A low warehouse robot that carries 1,000 kg needs the floor of its welded frame, 800 a year. From a datum on the ground midway between the drive wheels, front at -y, its underside lies at z = 30, and at least 20 mm must stay free below it, screw heads included. The drive wheels, 200 mm across and 50 wide, turn at y = 0, z = 100 with their inner faces at x = ±330, and come off sideways. Castors swivel at (±115, -422) and (±270, 358) and sweep a 68 mm radius. Two upright 6 mm rails, centred at x = ±193, stand in it by 30 mm tenons at y = -320, 20 and 300. Four guide posts have 16 mm spigots at (±70, ±125), square to the floor. A camera at the centre looks down, 18 mm drain pipes pass at (178, -279) and (-216, 270), and equipment is screwed on. The covers' inside is a 534 mm radius with flats at x = ±408.

The plate ties rails, channels and posts together, so it is weldable S355, laser cut from 5 mm with its large openings in one pass. Its outline, 528 mm in radius and 404 to each flat, stays clear of the covers.

The wheel openings start at x = ±327 and run out to the edge, so a wheel can leave sideways. At the plate's top face the tyre is 2 x √(100² - 65²) = 152 mm long; the 180 mm opening leaves 14 at each end.

The castor holes are 144 mm across, 4 mm clear of the sweep. That leaves only 528 - 448 - 72 = 8 mm of plate outside each rear one.

Tenon slots have 0.2 mm of room, so the rails locate themselves for welding. The posts' holes are reamed after welding, because heat would pull them out of square. Threads are cut then too.

The part in CadQuery (millimetres):

```python
"""Base plate. The wheels' openings run out to the edge, so that a wheel comes off sideways behind its side panel.
Its underside is drawn at z = 0, which is 30 above the ground; x and y run from the datum between the drive wheels."""

import math
import cadquery as cq

PLAN_R = 539
HALF_W = 415
CORNER_R = 60
RUN_ON = 10
REAR_SEAM = 280
NOSE_TAPER = 2.5
DRAINS = [(178, -279), (-216, 270)]
STANDPIPE = (18, 2, 27, 242)
BASE_T = 5
BASE_INSET = 11
WEB_T = 6
RAIL_X, RAIL_TENONS, TENON = 190, (-320, 20, 300), (30, 4.5)
WHEEL_OPENING, CASTOR_HOLE_R, CAMERA_HOLE_R = (327, 90), 72, 42
ARM_X = 310
ARM_T = 12
TAIL_BUFFER_Y = 290
BEAM_BUFFER = 32
NOSE_BUFFER_AT = (314, -78)
FRONT_CASTOR, REAR_CASTOR = (115, -422), (270, 358)
HOUSING_SCREW_X = (76, 106)
HOUSING_SCREW_Y = -216
POST = (70, 125)
POST_SPIGOT = (16, 4.5)
RESISTOR_AT = (355, -212)
RESISTOR_EAR = 89
SPEAKER_AT = (240, -325)
SPEAKER_EAR = 40
CLIPS = [(7, 20, 84, -90), (5, -92, -52, 180), (4, -45, -40, -90), (3, 10, -182.4, -90)]
CLEAR = {3: 3.4, 4: 4.5, 5: 5.5, 6: 6.6, 8: 9}
SIDES = (1, -1)


def sin(degrees):
    return math.sin(math.radians(degrees))


def cos(degrees):
    return math.cos(math.radians(degrees))


def polar(radius, count, start=0, at=(0, 0)):
    return [(at[0] + radius * cos(start + k * 360 / count), at[1] + radius * sin(start + k * 360 / count)) for k in range(count)]


def corners(x, y, at=(0, 0)):
    return [(at[0] + a, at[1] + b) for a, b in ((x, y), (-x, y), (-x, -y), (x, -y))]


def plan(inset, taper):
    """The plan's outline, drawn in by inset; the rear's sides close in by taper, for draft."""
    w, r = HALF_W - inset, PLAN_R - inset
    front, rear = -math.sqrt(r * r - w * w), math.sqrt(r * r - (w - taper) ** 2)
    return (
        cq.Workplane("XY")
        .moveTo(w, front)
        .lineTo(w, REAR_SEAM - RUN_ON)
        .lineTo(w - taper, rear)
        .threePointArc((0, r), (taper - w, rear))
        .lineTo(-w, REAR_SEAM - RUN_ON)
        .lineTo(-w, front)
        .threePointArc((0, -r), (w, front))
        .close()
    )


CASTORS = [(way * x, y) for x, y in (FRONT_CASTOR, REAR_CASTOR) for way in SIDES]
BUFFERS = [(way * (ARM_X + ARM_T / 2), TAIL_BUFFER_Y) for way in SIDES] + [(way * BEAM_BUFFER, FRONT_CASTOR[1]) for way in SIDES]
NOSE_BUFFERS = [(way * NOSE_BUFFER_AT[0], NOSE_BUFFER_AT[1]) for way in SIDES]
HOUSING_DOWEL = (sum(HOUSING_SCREW_X) / 2, HOUSING_SCREW_Y)
CAMERA_FEET = [(way * 62, 0) for way in SIDES]
BASE_UNIT_SCREWS = [(x, y + side * ear) for (x, y), ear in ((RESISTOR_AT, RESISTOR_EAR), (SPEAKER_AT, SPEAKER_EAR)) for side in SIDES]
CLIP_SCREWS = [polar(d / 2 + 8, 1, angle, (x, y))[0] for d, x, y, angle in CLIPS]
BASE_THREADS = {5: CAMERA_FEET, 4: BASE_UNIT_SCREWS + CLIP_SCREWS}

DOWEL_D = 6
FLOOR_UNITS = [("Safety controller", -360, -214), ("Laser scanner", 0, 481, 180), ("Cover socket", -386, 282), ("Braking contactor", -135, -205)]
UNIT_SCREWS = {"Servo drive": (28, 54), "Antenna": (11, 0), "Laser scanner": (22, 22), "Contactor": (14, 16), "Main fuse": (34, 0), "Precharge resistor": (18, 0),
               "Distribution block": (42, 0), "Computer": (62, 42), "Converter": (26, 44), "Safety controller": (14, 64), "Cover socket": (0, 16), "Braking contactor": (16, 22)}


def unit_place(x, y, turned=0):
    return cq.Location((x, y, 0), (0, 0, 1), turned)


def unit_screws(units):
    return [(unit_place(*at) * cq.Location((way * UNIT_SCREWS[name][0], way * UNIT_SCREWS[name][1], 0))).toTuple()[0][:2]
            for name, *at in units for way in SIDES]


x, half = WHEEL_OPENING
windows = (
    cq.Workplane("XY")
    .pushPoints([(way * (x + PLAN_R) / 2, 0) for way in SIDES])
    .rect(PLAN_R - x, 2 * half)
    .extrude(BASE_T)
    .edges("|Z")
    .fillet(10)
)

plate = (
    plan(BASE_INSET, NOSE_TAPER)
    .extrude(BASE_T)
    .edges("|Z")
    .filter(lambda e: abs(e.Center().y) > REAR_SEAM)
    .fillet(CORNER_R - BASE_INSET)
    .cut(windows)
    .faces(">Z")
    .workplane(origin=(0, 0, 0))
    .pushPoints(CASTORS)
    .hole(2 * CASTOR_HOLE_R)
    .pushPoints([(0, 0)])
    .hole(2 * CAMERA_HOLE_R)
    .pushPoints([(way * (RAIL_X + WEB_T / 2), y) for way in SIDES for y in RAIL_TENONS])
    .rect(WEB_T + 0.2, TENON[0] + 0.2)
    .cutBlind(-BASE_T)
    .pushPoints(corners(*POST))
    .hole(POST_SPIGOT[0])
    .pushPoints([(x, HOUSING_SCREW_Y) for x in HOUSING_SCREW_X])
    .hole(CLEAR[8])
    .pushPoints([HOUSING_DOWEL])
    .slot2D(DOWEL_D + 3, DOWEL_D + 0.2, 90)
    .cutBlind(-BASE_T)
    .pushPoints(BUFFERS + NOSE_BUFFERS)
    .hole(CLEAR[6])
    .pushPoints([SPEAKER_AT, *polar(14, 6, 0, SPEAKER_AT)])
    .hole(7)
    .pushPoints(DRAINS)
    .hole(STANDPIPE[0] + 0.3)
    .pushPoints(unit_screws(FLOOR_UNITS))
    .hole(CLEAR[4])
)
for size, points in BASE_THREADS.items():
    plate = plate.pushPoints(points).hole(size)

result = plate
```
